A short pipe carries waste rinse water from the tank's rear wall to a flange. Measure from the wall's dry face. The wall is PP, with a round seat 60.7 mm across and 6 mm deep around an upright slot of 38.1 × 48 mm. The pipe sits in that seat and is welded round the outside. The PP flange has a socket for 60.3 mm pipe, 25 mm deep, with its bottom 123.3 mm from the wall; that joint is socket fused. A 12.7 mm gusset is welded along the top of the pipe.

The pipe must not cover any of the slot. Flow is up to 40 L/min by gravity, with no pressure to speak of. The water is at 15 to 60 °C with dilute acids and caustic. We need 20 a year.

Both ends are plastic joints, so the pipe is PP. Its outside diameter, 60.3 mm, is that of standard 2 in pipe; it fits the socket and has 0.4 mm of play in the wall's seat.

The wall thickness is the real choice. Schedule 80 pipe is 5.5 mm thick, which leaves a bore of 49.3 mm. That just clears the 48 mm slot, so nothing is covered. It also gives enough material to fuse into the socket and to weld a gusset on. A much thicker wall would cut into the slot.

At 40 L/min the water moves at 0.00067 m³/s / 0.0019 m², about 0.35 m/s.

The length is 6 + 123.3 = 129.3 mm, from the bottom of one seat to the bottom of the other. Both ends are sawn square and left plain.

The model, in CadQuery:

```python
"""Outlet pipe, along z. Its end in the wall's seat is at z = 0, so the wall's dry face is at z = 6."""

import cadquery as cq

IN = 25.4
WIDTH = 39 * IN
INSIDE_W = 30 * IN
PLATE = 0.75 * IN  # base, walls and rim
RIM_W = 3 * IN
SHELF_W = WIDTH - INSIDE_W - RIM_W
PIPE_D, PIPE_WALL = 60.3, 5.5  # 2 in schedule 80 pipe
PIPE_BORE = PIPE_D - 2 * PIPE_WALL
PIPE_SEAT = 6  # the pipe is let into the wall's dry side, and welded there
FLANGE_T = 0.75 * IN
HUB_H = 16
SOCKET_DEPTH = 25
STUB_L = SHELF_W - PLATE + PIPE_SEAT - FLANGE_T - HUB_H + SOCKET_DEPTH

pipe = cq.Workplane("XY").circle(PIPE_D / 2).circle(PIPE_BORE / 2).extrude(STUB_L)

result = pipe
```
